- Needed: 50 a year, for the undriven side of a gimbal's tilt axis. It turns with the camera cage.
- Datum: the cage clamp's flat face, z 0; the axle points away from it.
- The clamp has an 18 mm pilot bore, 1.7 deep, and two M4 × 25 screws on a 30 mm circle, which stand 5 mm out of its face.
- A fixed bracket begins at z 9, with a 19 mm bore up to z 17.
- Bearing 608, bore 8 mm, lies from z 17 to 24. A thin M8 nut, 4 mm high, holds its inner ring.
- About 40 N across the axis and up to 60 N along it, turning slowly through 135°.
- Outdoors, dusty.

Every working surface but the two M4 threads is round about one axis, so the axle is turned, then drilled and tapped for the screws. Journal, shoulder and thread are cut in one chucking, which keeps the bearing square.

A 40 mm flange, 6 mm thick, holds the 5 mm of screw without letting it through, and stays 3 mm short of the bracket. Threads in only 6 mm of metal, and an M8 thread on the axle itself, are why I choose 7075-T6. A pilot of 17.95 × 1.5 mm centres it in the clamp.

The shank is 12 mm thick. It passes the 19 mm bore freely and gives the inner ring a 2 mm shoulder. With 40 N at the bearing, stress at the flange is only about 3 MPa. A relief groove lies where journal meets thread, so the nut closes on the ring. The end stands 2.4 mm beyond the nut.

The part in CadQuery (millimetres):

```python
"""Stub axle. z = 0 is the clamp's face, as in the brief, but the axle points toward -z: the brief's z 17 is -17 here. The pilot stands toward +z."""

import cadquery as cq

EDGE_BREAK = 0.5
RUN = 0.05
FLANGE = 6
FLANGE_PCD = 30
PILOT_D = 18
PILOT_H = 1.5
RACE_W = 7
IDLER_RACE = 152
AXLE_FLANGE_D = 40
CAGE_X = 125
CLAMP = 20
TILT_FACE = CAGE_X + CLAMP / 2
AXLE_NUT_Z = TILT_FACE - IDLER_RACE - RACE_W
AXLE_D = 8


def section(points):
    """Half a section, as (radius, z) corners, ready to revolve about z."""
    return cq.Workplane("XZ").polyline(points).close()


pilot, flange, r, root, c = (PILOT_D - RUN) / 2, AXLE_FLANGE_D / 2, AXLE_D / 2, AXLE_D / 2 - 0.9, EDGE_BREAK
race, end = AXLE_NUT_Z + RACE_W, AXLE_NUT_Z - 6.4
axle = (
    section([(0, PILOT_H), (pilot - 0.3, PILOT_H), (pilot, PILOT_H - 0.3), (pilot, 0), (flange - c, 0), (flange, -c), (flange, -FLANGE), (6, -FLANGE), (6, race), (r, race),
             (r, AXLE_NUT_Z + 1.5), (root, AXLE_NUT_Z + 1.5), (root, AXLE_NUT_Z - 0.5), (r, AXLE_NUT_Z - 0.5), (r, end + r - root), (root, end), (0, end)])
    .revolve(360, (0, 0, 0), (0, 1, 0))
    .copyWorkplane(cq.Workplane("XY"))
    .polarArray(FLANGE_PCD / 2, 0, 360, 2)
    .circle(4 / 2)
    .cutBlind(-FLANGE)
)

result = axle
```
